This arm carries one front rotor of a spraying drone. Distances run inward along the arm from the rotor's axis. A motor pod with a 40.15 mm socket grips it from 28 to 88 mm, with an O-ring of 1.5 mm cord at 62 mm in a 42.4 mm groove; the pod is pushed on over the arm's end. A frame clamp of 40 mm bore grips it from 524 to 614 mm. M4 key screws enter from the top at 78 and 594 mm to set its angle. Two 5 mm leads, one 3 mm lead, an 8 mm hose and a connector 10 by 22 mm in section pass inside. The design load is an upward pull of 200 N at the rotor. Spray and wash water reach the outside. The maker needs 6,000 a year.

The two clamps fix the outside at 40 mm, so wall and material are left to choose. Drawn 6061-T6 tube with a 1.5 mm wall has a section modulus of 1,683 mm³. At the frame clamp the bending is 200 N × 524 mm = 105 N m, which gives 62 MPa. Even three times that at the edge of the key hole is 187 MPa, below the yield of about 276 MPa. The 37 mm bore has room for leads, hose and connector.

The tube is sawn to 586 mm. Its outer end must pass the O-ring without cutting it, so I turn a lead-in 2 mm long at 15° and round both its edges. The key holes are 4.2 mm, drilled through the top wall only, in a jig. Anodising protects the surface against spray.

The model, in FreeCAD:

```python
"""Front arm. x = 0 is the rotor's axis and +x points outward, so distances inward are negative x; z is up from the tube's axis."""

import math
import FreeCAD as App
import Part
from FreeCAD import Vector

X = Vector(1, 0, 0)
Y = Vector(0, 1, 0)
Z = Vector(0, 0, 1)
FRONT_REACH = 524  # motor axis to the saddle's mouth
ARM_D, ARM_WALL, ARM_END = 40, 1.5, -28
LEAD_IN, LEAD_IN_ANGLE, LEAD_IN_NOSE, LEAD_IN_BLEND = 2, 15, 0.2, 2  # the arm's end passes the pod's O-ring, ISO 3601-2
POD_SLEEVE_DRAFT = 1.2
PINCH_X = -78
KEY_SEAT = App.Placement(Vector(PINCH_X, 0, 25), App.Rotation(Y, -POD_SLEEVE_DRAFT))  # of the screw that sets the pod upright on its arm
SADDLE_L = 90
SADDLE_KEY_X = 25


def arm_holes(reach):
    """A key screw enters near each end. Only the longer rear arm also gets a cross hole for aerial leads; the front arm has none."""
    r = ARM_D / 2
    d, depth = 4.2, 5
    return [
        Part.makeCylinder(d / 2, depth + 0.5, Vector(x, 0, r + 0.5), -Z)
        for x in (KEY_SEAT.multVec(Vector(0, 0, -6)).x, -reach - SADDLE_L / 2 - SADDLE_KEY_X)
    ]


def outline(points):
    """A face through the points; a third number in a point is that corner's radius."""
    corners = [Vector(p[0], p[1], 0) for p in points]
    bends = []
    for i, p in enumerate(points):
        corner = corners[i]
        if len(p) > 2:
            radius = p[2]
            back = (corners[i - 1] - corner).normalize()
            ahead = (corners[(i + 1) % len(corners)] - corner).normalize()
            half = back.getAngle(ahead) / 2
            setback = radius / math.tan(half)
            middle = corner + (back + ahead).normalize() * (radius / math.sin(half) - radius)
            bends.append([corner + back * setback, middle, corner + ahead * setback])
        else:
            bends.append([corner])
    edges = []
    for i, bend in enumerate(bends):
        edges.append(Part.LineSegment(bends[i - 1][-1], bend[0]).toShape())
        if len(bend) > 1:
            edges.append(Part.Arc(*bend).toShape())
    return Part.Face(Part.Wire(edges))


def arm_section(reach):
    """The tube's wall, with the lead-in at the pod's end."""
    r, root = ARM_D / 2, -reach - SADDLE_L
    return outline([
        (root, r),
        (root, r - ARM_WALL),
        (ARM_END, r - ARM_WALL),
        (ARM_END, r - LEAD_IN * math.tan(math.radians(LEAD_IN_ANGLE)), LEAD_IN_NOSE),
        (ARM_END - LEAD_IN, r, LEAD_IN_BLEND),
    ])


reach = FRONT_REACH

piece = arm_section(reach).revolve(Vector(0, 0, 0), X, 360)
for hole in arm_holes(reach):
    piece = piece.cut(hole)

result = piece
Part.show(result)
```
